A levelling rod on a palletizing robot needs a fixed foot above the column. Coordinates: x forward from the turning axis, y to the left, z from the floor.

The rod's pin lies along y at x -74, z 1015, centred on y 130. It runs in a bearing 80 mm outside and 45 wide, which this part holds. The rod's fork has a 62 mm gap and cheeks of 53 mm radius. The rod swings from level forward to 39° behind upright.

The column is open on top between two pads at z 700, y -28 and 288, x -300 to -155. Each has M12 threads at x -284 and -256 and a 10 mm pin hole at x -198. A third pad, at z 985, has M12 threads at x 276, y 106 and 154.

Normal load is 3.5 kN. In a crash the rod pulls or pushes with 74 kN, leaning 39° back. 400 a year, indoors.

Three pads at two heights round an open column suggest an arch with a strut: the arch spans the two rear pads, and the strut runs forward from the eye to the third. Ductile iron, sand cast, gives this shape in one piece.

The crash load splits into 57 kN upward and 47 kN backward. If the arch took all the lift as a simple beam, its 72 x 46 mm section would see 57 kN x 316 mm / 4 / 25,400 mm³, about 180 MPa, against a yield of about 250. Six M12 screws at about 50 kN each, less the lift, give (300 - 57) x 0.15 = 36 kN of friction. The two 10 mm pins can't take the rest: they stand at the rear pads, and the backward pull runs along the strut to the third.

Tipping sets the strut's depth. The load acts 196 mm ahead of the rear screws and 315 mm above their pads, and tips the bracket with 57 x 196 + 47 x 315 = 26,000 kN mm. The rear screws sit behind the arch's legs and hold little of this. Even if the third pad, 285 mm higher, takes all of the 47 kN, it must also hold the strut down with (26,000 - 47 x 285) / 546 = 23 kN. A strut of 50 x 40 mm at x 60, less a pocket 15 mm deep and 21 mm high in each side, would see 23 kN x 216 mm / 12,200 mm³, about 410 MPa, against 250. The pad's two screws hold only (100 - 23) x 0.15 = 12 kN of the pull.

So the strut is 70 mm deep at x 60, tapering to 40 mm at its foot. With the same pockets it bends at 23 kN x 216 mm / 33,700 mm³, about 150 MPa, and the 47 kN along it adds some 30. At x 60 the added depth goes below, clear of the level rod; at the foot it goes on top, since the pad lies beneath.

A hardened 16 x 45 mm pin at x 262, y 130 takes the other 35 kN, at about 175 MPa in shear. Its hole is reamed from above through the foot and 25 mm into the column with the bracket in place, since the two 10 mm pins already fix where the bracket stands. The column's designer is asked to keep the third pad solid to a depth of 30 mm there. The pin has an internal thread, to draw it out again.

The eye is 56 mm wide, for 3 mm of play on each side in the fork. Its seat has a shoulder at one end and a circlip groove at the other. The strut is 50 mm wide, so that it too fits between the cheeks. The arch's crown stays about 13 mm below them.

CAD program (CadQuery, mm):

```python
"""Rod bracket."""

import math
import cadquery as cq


def polar(r, angle):
    return (r * math.cos(math.radians(angle)), r * math.sin(math.radians(angle)))


SHOULDER = (350, 750)  # the arm's pivot on the column, x and z
REAR_LEVER = polar(500, 148)  # from there to the rod's pin
REAR_ROD_Y = 130
ROD_FOOT = (SHOULDER[0] + REAR_LEVER[0], SHOULDER[1] + REAR_LEVER[1])
STOCK = 3  # left on castings for machining
LEAD_IN = 1  # chamfer at seats and spigots
CLEARANCE = {12: 13.5}
DOWEL_D, DOWEL_LENGTH = 10, 24  # ISO 2338
BRACKET_PAD_X, BRACKET_PAD_Z, LEG_SPREAD = (-300, -155), 700, 158
STRUT_PAD_X, STRUT_PAD_Z = 262, 985
ARCH = [(LEG_SPREAD, -198, 716), (LEG_SPREAD, -197, 785), (142, -172, 860), (88, -124, 910), (0, -95, 926)]  # half its spread, x, z
ARCH_SECTION, FOOT_THICK, FOOT_WIDTH = (72, 46), 22, 50
BRACKET_SCREWS_X, BRACKET_DOWEL_X, STRUT_SCREW_Y = (-284, -256), -198, 24
STRUT_PIN_D = 16  # hardened; takes the backward pull of a crash
EYE_R = 52
EYE_HALF = 28
PIVOT_BEARING = (40, 80, 45)  # sealed double-row taper roller unit
CIRCLIP_GROOVE = 83.5
CIRCLIP_THICK = 2.5


def side(y):
    """Sketch plane for a side view, x and z; it extrudes toward -y."""
    return cq.Workplane("XZ", origin=(0, y, 0))


def bearing_seat():
    """The eye's seat from +y with a shoulder, and the circlip's groove."""
    _, outer, width = PIVOT_BEARING
    r, reach = outer / 2, width / 2
    groove_end = reach + CIRCLIP_THICK + 0.15
    profile = [
        (0, -EYE_HALF - 1),
        (r - 5, -EYE_HALF - 1),
        (r - 5, -reach),
        (r, -reach),
        (r, reach),
        (CIRCLIP_GROOVE / 2, reach),
        (CIRCLIP_GROOVE / 2, groove_end),
        (r, groove_end),
        (r, EYE_HALF - LEAD_IN),
        (r + LEAD_IN, EYE_HALF),
        (r + LEAD_IN, EYE_HALF + 1),
        (0, EYE_HALF + 1),
    ]
    return (
        cq.Workplane("XY", origin=(ROD_FOOT[0], REAR_ROD_Y, ROD_FOOT[1]))
        .polyline(profile)
        .close()
        .revolve(360, (0, 0), (0, 1))
    )


def rounded(corners, radius):
    """A polygon of the side view with round corners."""
    return cq.Sketch().polygon([*corners, corners[0]]).vertices().fillet(radius)


LEG_YS = [REAR_ROD_Y + k * LEG_SPREAD for k in (-1, 1)]
BRACKET_SPOTS = [(x, y) for y in LEG_YS for x in BRACKET_SCREWS_X]
BRACKET_DOWELS = [(BRACKET_DOWEL_X, y) for y in LEG_YS]
STRUT_SPOTS = [(STRUT_PAD_X + 14, REAR_ROD_Y + k * STRUT_SCREW_Y) for k in (-1, 1)]


def make_arch():
    points = [(x, REAR_ROD_Y - s, z) for s, x, z in ARCH] + [(x, REAR_ROD_Y + s, z) for s, x, z in ARCH[-2::-1]]
    arch = cq.Edge.makeSpline([cq.Vector(*p) for p in points], [cq.Vector(0, 0, 1), cq.Vector(0, 0, -1)])
    length, width = ARCH_SECTION
    sections = []
    for k in range(17):
        way = arch.tangentAt(k / 16)
        plane = cq.Plane(arch.positionAt(k / 16), cq.Vector(1, 0, 0) - way * way.x, way)
        outline = cq.Face.makePlane(width, length)
        outline = outline.fillet2D(14, outline.Vertices())
        sections.append(outline.moved(plane.location).outerWire())
    return cq.Workplane(obj=cq.Solid.makeLoft(sections))


def make_rod_bracket():
    strut = [
        (ROD_FOOT[0] - 45, 925),
        (ROD_FOOT[0] + 20, 925),
        (60, 942),
        (STRUT_PAD_X - 20, STRUT_PAD_Z + 2),
        (STRUT_PAD_X - 20, STRUT_PAD_Z + 42),
        (60, 1012),
        (ROD_FOOT[0], 1035),
        (ROD_FOOT[0] - 45, 1000),
    ]
    web = (
        side(REAR_ROD_Y + EYE_HALF - 3)
        .placeSketch(rounded(strut, 12))
        .extrude(2 * EYE_HALF - 6)
        .faces("|Y")
        .edges()
        .fillet(5)
    )
    eye = side(REAR_ROD_Y + EYE_HALF).center(*ROD_FOOT).circle(EYE_R).extrude(2 * EYE_HALF)
    feet = (
        cq.Workplane("XY", origin=(0, 0, BRACKET_PAD_Z))
        .pushPoints([(sum(BRACKET_PAD_X) / 2, y) for y in LEG_YS])
        .rect(BRACKET_PAD_X[1] - BRACKET_PAD_X[0], FOOT_WIDTH)
        .extrude(FOOT_THICK)
        .edges("|Z")
        .fillet(10)
    )
    strut_pad = (
        cq.Workplane("XY", origin=(STRUT_PAD_X, REAR_ROD_Y, STRUT_PAD_Z))
        .rect(60, 80)
        .extrude(FOOT_THICK)
        .edges("|Z")
        .fillet(10)
    )
    bracket = make_arch().union(web).union(eye).union(feet).union(strut_pad)

    # pockets on both sides of the strut
    for y in (REAR_ROD_Y - 10, REAR_ROD_Y + EYE_HALF + 10):
        pocket = side(y).placeSketch(rounded([(-8, 963), (110, 992), (-8, 1012)], 7)).extrude(EYE_HALF)
        bracket = bracket.cut(pocket)

    # the strut's seat is milled a little way into the web
    seat = cq.Workplane("XY", origin=(STRUT_PAD_X, REAR_ROD_Y, STRUT_PAD_Z)).rect(84, 100).extrude(-STOCK - 1)
    bracket = bracket.cut(seat).cut(bearing_seat())

    # dowel holes, drilled from below
    depth = DOWEL_LENGTH / 2 + 1
    point = DOWEL_D / 2 * math.tan(math.radians(20))
    for x, y in BRACKET_DOWELS:
        dowel_hole = (
            cq.Workplane("XZ", origin=(x, y, BRACKET_PAD_Z))
            .polyline([(0, 0), (DOWEL_D / 2, 0), (DOWEL_D / 2, depth), (0, depth + point)])
            .close()
            .revolve(360, (0, 0), (0, 1))
        )
        bracket = bracket.cut(dowel_hole)

    foot_top = cq.Workplane("XY", origin=(0, 0, BRACKET_PAD_Z + FOOT_THICK))
    strut_top = cq.Workplane("XY", origin=(0, 0, STRUT_PAD_Z + FOOT_THICK))
    return (
        bracket.copyWorkplane(foot_top)
        .pushPoints(BRACKET_SPOTS)
        .cboreHole(CLEARANCE[12], 22, 2)
        .copyWorkplane(strut_top)
        .pushPoints(STRUT_SPOTS)
        .cboreHole(CLEARANCE[12], 22, 2)
        .copyWorkplane(strut_top)
        .pushPoints([(STRUT_PAD_X, REAR_ROD_Y)])
        .hole(STRUT_PIN_D)  # together with the column
    )


result = make_rod_bracket()
```
